Design the shaft that joins two gear stages of a servo. Heights are from the lower face of the wheel hub that it carries.

- Hub: z 0 to 2.3; it brings 0.35 N m at stall and must not slip.
- Driven wheel: 36 teeth, module 0.4, shift -0.5, at z 2.5 to 4.7, centres 9.0 mm. The reduction is 4:1.
- Lower support: bronze bush, bore 2.50 once pressed in, z -2.55 to -0.05, with a flange on top.
- Upper support: ball bearing, bore 2.5, z 5.1 to 7.6; the housing closes above it.
- Another shaft turns on the same axis below z -3.9.
- 1,600 rpm free, greased. 5,000 a year.

With 9 teeth of module 0.4, even shifted outward by 0.5, the root is only 3.0 mm across. A bore for a 2.5 mm pin would leave a rim of 0.25 mm, so pinion and pin are one piece of 16MnCr5. It is turned in one holding, hobbed and case-hardened; then both journals and the stub are ground.

The full teeth run from z 2.3 to 5.0 and overlap the driven wheel at both ends. Below them the same teeth go on at a reduced tip diameter of 4.11 mm. This stub presses into a matching toothed hole in the hub, and the step above it sets the depth.

The foot is 2.47 mm for 0.03 mm of running play in the bush, and ends at z -2.6. The top is 2.49 mm, so that it slides into the ball bearing at assembly, and stops 0.1 mm below the bearing's upper face.

CAD program (CadQuery, mm):

```python
"""Second pinion shaft."""

import math
import cadquery as cq

LEAD_IN = 0.3
MESH_3 = (0.4, 9, 36, 0.5, -0.5)
PRESSURE_ANGLE = 20
TIP_CUT = 0.1  # modules by which the pinions' tips are shortened
BACKLASH = 0.01  # off the teeth of each gear
SECOND_Z = 24.6
HAT_H = 6.1
HAT_T = 2.3
SECOND_PINION_Z, SECOND_STUB = SECOND_Z + HAT_H - HAT_T, 4.1
TRAIN_TOP_Z = 33.1
END_FLOAT = 0.1
LIGHT_PRESS = 0.01
SLIP = 0.01
RUN = 0.03
GEAR_EDGE = 0.1
PIN_D = 2.5
BUSH_FLANGE_T = 0.3
CEILING_Z = TRAIN_TOP_Z + END_FLOAT + BUSH_FLANGE_T  # the ball bearing starts here; this and the other heights named _Z count from the servo's underside
PIN_BEARING = (2.5, 8, 2.5)
PIN_SEAT_Z = CEILING_Z + PIN_BEARING[2]
SHORT_PIN_Z, SHORT_PIN_FOOT_D, SHORT_PIN_TOP_D = 25.8, PIN_D - RUN, PIN_BEARING[0] - SLIP
SECOND_PINION_H = CEILING_Z - END_FLOAT - SECOND_PINION_Z
SHORT_PIN = (SHORT_PIN_Z - SECOND_PINION_Z, PIN_SEAT_Z - END_FLOAT - SECOND_PINION_Z)  # its ends, from the face of the stub


def polar(radius, angle):
    return radius * math.cos(angle), radius * math.sin(angle)


def pinion_of(mesh):
    """Module, teeth, shift and backlash of a mesh's pinion."""
    return mesh[0], mesh[1], mesh[3], BACKLASH


def tip_d(gear):
    module, teeth, shift, _ = gear
    return module * (teeth + 2 + 2 * shift - 2 * TIP_CUT * (shift > 0))


def root_d(gear):
    module, teeth, shift, _ = gear
    return module * (teeth - 2.5 + 2 * shift)


def tooth_gaps(gear, height):
    """The involute gaps of a spur gear, with round roots; a tooth points along +X."""
    module, teeth, shift, backlash = gear
    alpha = math.radians(PRESSURE_ANGLE)
    base, root = module * teeth / 2 * math.cos(alpha), root_d(gear) / 2
    involute = lambda angle: math.tan(angle) - angle
    half_tooth = (math.pi / 2 + 2 * shift * math.tan(alpha) - backlash / module) / teeth + involute(alpha)
    half_gap = lambda r: math.pi / teeth - half_tooth + involute(math.acos(min(base / r, 1)))
    low, high = root + 0.25 * module, min(tip_d(gear) / 2 + 0.05 * module, module * (teeth / 2 + 1 + shift))
    radii = [max(low, base) + (high - max(low, base)) * (k / 4) ** 1.5 for k in range(5)]
    flanks = [[polar(r, side * half_gap(r)) for r in radii] for side in (1, -1)]
    feet = [polar(low, side * half_gap(low)) for side in (1, -1)]
    gap = (
        cq.Workplane("XY")
        .moveTo(*feet[0])
        .lineTo(*flanks[0][0])
        .spline(flanks[0][1:], includeCurrent=True)
        .lineTo(high + module, 0)
        .lineTo(*flanks[1][-1])
        .spline(flanks[1][-2::-1], includeCurrent=True)
        .lineTo(*feet[1])
        .threePointArc((root, 0), feet[0])
        .close()
        .extrude(height)
        .val()
    )
    return (
        cq.Workplane("XY")
        .polarArray(0, 180 / teeth, 360, teeth)
        .eachpoint(lambda loc: gap.moved(loc))
    )


def pinion(mesh, height, stub_d, stub_h):
    """A solid pinion on z = 0, its lower end turned down to the stub that goes through the wheel."""
    gear = pinion_of(mesh)
    stub = (
        cq.Workplane("XY")
        .circle((stub_d + LIGHT_PRESS) / 2)
        .extrude(stub_h)
        .faces("<Z").edges().chamfer(GEAR_EDGE)
    )
    head = (
        cq.Workplane("XY", origin=(0, 0, stub_h))
        .circle(tip_d(gear) / 2)
        .extrude(height - stub_h)
        .faces(">Z").edges().chamfer(GEAR_EDGE)
    )
    return stub.union(head).cut(tooth_gaps(gear, height))


blank = pinion(MESH_3, SECOND_PINION_H, SECOND_STUB, HAT_T)
result = (
    blank
    .union(cq.Workplane("XY").circle(SHORT_PIN_FOOT_D / 2).extrude(SHORT_PIN[0]))
    .union(cq.Workplane("XY").circle(SHORT_PIN_TOP_D / 2).extrude(SHORT_PIN[1]))
    .edges("<Z or >Z")
    .chamfer(LEAD_IN)
)
```
